A bench hot plate rated at 300 °C has a 1 mm stainless guard standing 14 mm off the wall of its heated tray, and this part fills what is left of that gap where the bracket of a lid hinge is clamped, with a 1 mm shim and the 4 mm bracket lying against the wall. An M4 screw enters through a 5 mm hole in the guard, passes this part and then a 5.5 mm hole in the bracket, which can shift on the screw to set the lid; the bracket is lowered in after the guard is on, when no hand can hold a loose piece there. Pushing the open lid puts about 100 N across each screw, to be held by friction on both faces of the bracket, and 1,200 pieces are needed a year, four for each plate.

The gap sets the length, less 0.3 mm of play for the bracket: 14 − 1 − 4 − 0.3 = 8.7 mm. The part is already fixed to the guard when the 4 mm bracket is lowered in, and at the full 9 mm the slot left for it would be 4 mm too, with no play. The screw then draws the 1 mm guard in by the 0.3 mm. A plain tube with square ends does the job, so it is sawn from stock against a length stop.

It has to be in place before the bracket arrives, so it is tacked to the guard. Stainless 304 welds to the guard's own stainless and stands the heat. The 5 mm bore equals the guard's hole, so one pin lines up both for welding.

The outside is 8 mm because the bracket moves. The screw can sit 0.5 mm off centre in the bore and the bracket 0.75 mm off the screw. The far edge of the bracket's hole then lies 2.75 + 1.25 = 4 mm from the tube's axis, just at its outer edge.

At a friction of 0.15, two faces need 100 / (2 × 0.15) = 330 N of clamping. Even 2 kN from the screw would load the tube's 30.6 mm² to only 65 MPa.

CAD program (build123d, mm):

```python
"""Bracket spacer."""

from build123d import *

THIN = 1
HEAD = 270
GUARD = 300
SPACER_D, SPACER_WALL = 8, 1.5
BRACKET_T = 4
SHIM_T = 1
BRACKET_PLAY = 0.3  # the bracket is lowered in after the guard; the screw closes this gap
GUARD_GAP = (GUARD - HEAD) / 2 - THIN
LOW = (Align.CENTER, Align.CENTER, Align.MIN)


def tube(bore, d, length, align=LOW):
    with BuildPart() as ring:
        Cylinder(d / 2, length, align=align)
        Hole(bore / 2)
    return ring.part


length = GUARD_GAP - SHIM_T - BRACKET_T - BRACKET_PLAY

result = tube(SPACER_D - 2 * SPACER_WALL, SPACER_D, length)
```
